This part closes the tail of a washing drone's sheet body, lets two battery packs in and out, and ties the rear arms' mounts together. Datum: underside of the belly, centre line, and the part's own rear face; x runs forward.

- Side walls: inner faces at y ±123.5, M3 screws at x 13, z 26, 76 and 126.
- Floor: top at z 1.5, bent up into the side walls with an inside radius of 6. Water inside must drain here.
- Deck: underside at z 145, M4 screws at x 14, y ±45.
- One M4 bolt of each arm mount passes down at x 16.8, y ±98.8. An arm lifts 150 N, 475 mm out from its bolts; stays beneath take most of that moment.
- Packs: together 132.6 wide, z 11.5 to 88.5, pulled out rearward by hand. Each has a handle at its rear, z 17 to 83, that ends 1 mm behind the rear face.
- Door: four M4 screws at y ±81, z 20 and 108, opened at every battery change.
- A lamp's plug, 12.5 x 6.4, passes at y -45, z 132.
- 120 a year, outdoors and wet.

The part has to be a frame with threads at its sides, top and back, at 120 a year. One laser-cut sheet with three flanges folded forward does that. I use 1.5 mm 5052, which takes a 1.5 mm inside bend and stands the wet.

The side flanges reach 22 mm forward and the top one 24, enough to hold the screw rows and the arm bolts. The side flanges stop at z 138 and the top one at y ±107, so the corners stay open and no bends meet.

The hatch is 140 x 105. It leaves 3.7 mm beside the packs and 26.5 mm above them. That is too low for a whole hand, but the hand takes the handles, which stand in the opening. The door's screws sit 11 mm outside its edge, which leaves 7 mm of metal beside the clinch nuts. All threads are clinch nuts, since 1.5 mm is too thin to tap for screws that are used daily. The arm bolts get plain 4.5 mm holes.

The foot ends 0.2 mm above the floor, and its lower corners are cut off. Water leaves there.

The model, in CadQuery:

```python
"""Rear bulkhead. Frames the battery hatch, and ties the rear arm roots together.

x = 0 is the aircraft's centre, so the part's rear face lies at x = -190; y and z are the brief's.
"""

import math
import cadquery as cq

MOTOR_XY = 460  # motor axes from the centre, along X and along Y
ARM_ANGLE = 50  # from the fore-and-aft line
ARM_REACH = 437  # fold face to motor axis
COS_ARM, SIN_ARM = math.cos(math.radians(ARM_ANGLE)), math.sin(math.radians(ARM_ANGLE))
SIDES = (-1, 1)
CLEAR = {3: 3.4, 4: 4.5, 5: 5.5, 6: 6.6}
CLINCH = {3: (4.2, 6.3, 1.5), 4: (5.4, 7.9, 2.0)}  # self-clinching nut: shank, body, height
SHEET = 1.5
FLANGE_R = 1.5
BEND = SHEET + FLANGE_R
TUB_HALF, TUB_HIGH = 125, 145
REAR_X = -190
INNER_HALF = TUB_HALF - SHEET
FLANGE = 22
REAR_SCREWS_DECK = [(-176, s * 45) for s in SIDES]
REAR_SCREWS_SIDE = [(-177, 26), (-177, 76), (-177, 126)]
HATCH, HATCH_Z = (140, 105), 62.5  # the opening for the packs
DOOR_Z = 64
DOOR_SCREWS = [(s * 81, t * 44) for s in SIDES for t in SIDES]
STATUS_AT = (-45, 132)
STATUS_SLOT = (13.5, 7, 1)  # its plug passes
ROOT_BOLTS_OUTER = [(-24, s * 12.5) for s in SIDES]


def on_arm(out, across, sx=1, sy=1):
    """The plan position of a point that lies out from an arm's fold face, and across toward its latch."""
    along = out - ARM_REACH
    return (sx * (MOTOR_XY + along * COS_ARM + across * SIN_ARM), sy * (MOTOR_XY + along * SIN_ARM - across * COS_ARM))


def flange(plane, fold, tip):
    """The section of a flange and its right-angle bend, from the wall's edge at fold forward to tip."""
    x, c = REAR_X + BEND, math.sqrt(0.5)
    return (
        plane.moveTo(REAR_X, fold)
        .threePointArc((x - BEND * c, fold + BEND * c), (x, fold + BEND))
        .lineTo(tip, fold + BEND)
        .lineTo(tip, fold + FLANGE_R)
        .lineTo(x, fold + FLANGE_R)
        .threePointArc((x - FLANGE_R * c, fold + FLANGE_R * c), (REAR_X + SHEET, fold))
        .close()
    )


def opening(width, height, radius, centre):
    """A cutter for a rounded opening in the wall, centred at (y, z)."""
    return (
        cq.Workplane("YZ", origin=(REAR_X, *centre))
        .rect(width, height)
        .extrude(BEND)
        .edges("|X")
        .fillet(radius)
    )


WALL_BOLTS = [on_arm(*ROOT_BOLTS_OUTER[1], -1, s) for s in SIDES]

side, top, low = INNER_HALF - BEND, TUB_HIGH - BEND, 12
front, head = REAR_X + FLANGE + 2, 107
half = [(side - 6, SHEET + 0.2), (side, 8), (side, top)]

wall = (
    cq.Workplane("YZ", origin=(REAR_X, 0, 0))
    .polyline(half + [(-y, z) for y, z in reversed(half)])
    .close()
    .extrude(SHEET)
)
side_flange = (
    flange(cq.Workplane("XY", origin=(0, 0, low)), side, front - 2)
    .extrude(top - 4 - low)
    .edges("|Y and >X")
    .fillet(2)
)
top_flange = (
    flange(cq.Workplane("XZ"), top, front)
    .extrude(head, both=True)
    .edges("|Z and >X")
    .fillet(2)
)
bulkhead = wall.union(side_flange).union(side_flange.mirror("XZ")).union(top_flange)

side_holes = (
    cq.Workplane("XZ")
    .pushPoints(REAR_SCREWS_SIDE)
    .circle(CLINCH[3][0] / 2)
    .extrude(INNER_HALF, both=True)
)
deck = cq.Workplane("XY", origin=(0, 0, top))
deck_holes = deck.pushPoints(REAR_SCREWS_DECK).circle(CLINCH[4][0] / 2).extrude(BEND)
bolt_holes = deck.pushPoints(WALL_BOLTS).circle(CLEAR[4] / 2).extrude(BEND)
door_holes = (
    cq.Workplane("YZ", origin=(REAR_X, 0, DOOR_Z))
    .pushPoints(DOOR_SCREWS)
    .circle(CLINCH[4][0] / 2)
    .extrude(BEND)
)

result = (
    bulkhead.cut(side_holes)
    .cut(deck_holes)
    .cut(bolt_holes)
    .cut(opening(*HATCH, 3, (0, HATCH_Z)))
    .cut(door_holes)
    .cut(opening(*STATUS_SLOT, STATUS_AT))
)
```
